The motor's pinion needs a wheel to drive, the first and fastest in a servo's gear train.

With the wheel's underside as datum, the motor pinion lies 9 mm from the axis and spans -0.2 to 1.4. It has 9 teeth, module 0.3, 20°, shifted +0.5, and delivers 17 mN·m at stall. The ratio is 51:9, so the wheel turns at up to 4,590 rpm and reverses often.

The wheel is fixed to a pinion of 12 teeth, module 0.3, shifted +0.5. Those teeth are turned down to 3.915 mm from 0 to 1.0, with a shoulder above. The pocket round the wheel is 16 mm wide, and another wheel turns above it from 1.3.

Grease lubricated. We build 4,000 servos a year, with one wheel in each.

The load is small: 17 mN·m at a pitch radius of 1.35 mm is 12.6 N. On a face of 1 mm that is about 140 MPa at the tooth root, well within 7075-T6. Aluminium brings the wheel to about 0.5 g, where steel would be 1.3 g, and that helps a part that reverses at 4,590 rpm.

The 51 teeth are shifted -0.5 to match the pinion. Their tips are 15.6 across, which leaves 0.2 a side in the pocket. At 1 mm thick, the wheel ends level with the pinion's shoulder and stays inside the motor pinion's length, even when it moves a little along its axis.

It is a plain disc: turned, broached and then hobbed on the broached hole, so that the teeth run true. The hole has the outline of the 12 pinion teeth. It presses by 0.015 on their tips, while their flanks carry the torque.

The part in CadQuery (millimetres):

```python
"""First wheel."""

import math
import cadquery as cq


class Mesh:
    # teeth of each gear, the wheel's width, and what comes off each tooth for backlash
    def __init__(self, module, pinion, wheel, width, thinning):
        self.module = module
        self.pinion = pinion
        self.wheel = wheel
        self.width = width
        self.thinning = thinning


MESH_1 = Mesh(0.3, 9, 51, 1, 0.015)
MESH_2 = Mesh(0.3, 12, 48, 1.6, 0.015)
PRESSURE_ANGLE, SHIFT, TIP_CUT = 20, 0.5, 0.1  # in modules: pinions are shifted out and their tips shortened, wheels are shifted in
FIRST_SOCKET_D = 3.9
FIRST_PILOT_D = 3.35


def polar(radius, degrees):
    return radius * math.cos(math.radians(degrees)), radius * math.sin(math.radians(degrees))


def tip_diameter(mesh, pinion):
    return mesh.module * (mesh.pinion + 2 * (1 + SHIFT - TIP_CUT) if pinion else mesh.wheel + 2 * (1 - SHIFT))


def flank(mesh, pinion, steps=4):
    """Radius and half angle of an involute tooth of the mesh's pinion or wheel, from root to tip."""
    module, alpha = mesh.module, math.radians(PRESSURE_ANGLE)
    teeth, shift = (mesh.pinion, SHIFT) if pinion else (mesh.wheel, -SHIFT)
    pitch_r = module * teeth / 2
    base_r = pitch_r * math.cos(alpha)
    root_r = pitch_r + module * (shift - 1.25)
    tip_r = tip_diameter(mesh, pinion) / 2
    at_base = (module * (math.pi / 2 + 2 * shift * math.tan(alpha)) - mesh.thinning) / (2 * pitch_r) + math.tan(alpha) - alpha
    first, last = (math.sqrt(max((r / base_r) ** 2 - 1, 0)) for r in (root_r, tip_r))
    rolls = [math.sqrt(first**2 + (last**2 - first**2) * k / steps) for k in range(steps + 1)]
    points = [(base_r * math.hypot(1, t), math.degrees(at_base - t + math.atan(t))) for t in rolls]
    return [(root_r, points[0][1]), *points[1:]]


def toothed(side, teeth):
    """A gear's outline from one flank, with a tooth on +x."""
    (root_r, root_half), (tip_r, _) = side[0], side[-1]
    outline = cq.Workplane("XY").moveTo(*polar(root_r, -root_half))
    for k in range(teeth):
        mid, step = 360 * k / teeth, 360 / teeth
        rising = [polar(r, mid - half) for r, half in side]
        falling = [polar(r, mid + half) for r, half in reversed(side)]
        outline = (
            outline.spline(rising[1:], includeCurrent=True)
            .threePointArc(polar(tip_r, mid), falling[0])
            .spline(falling[1:], includeCurrent=True)
            .threePointArc(polar(root_r, mid + step / 2), polar(root_r, mid + step - root_half))
        )
    return outline.close()


def pinion_outline(mesh):
    return toothed(flank(mesh, True), mesh.pinion)


def wheel_outline(mesh):
    return toothed(flank(mesh, False), mesh.wheel)


def stub_socket(mesh, pilot_d, socket_d, depth):
    """The broached hole that takes the turned-down teeth of a pinion: it has their flanks, and presses on their round tips alone."""
    return (
        pinion_outline(mesh)
        .extrude(depth)
        .intersect(cq.Workplane("XY").circle(socket_d / 2).extrude(depth))
        .union(cq.Workplane("XY").circle(pilot_d / 2).extrude(depth))
    )


mesh = MESH_1
socket = stub_socket(MESH_2, FIRST_PILOT_D, FIRST_SOCKET_D, mesh.width)

result = wheel_outline(mesh).extrude(mesh.width).cut(socket)
```
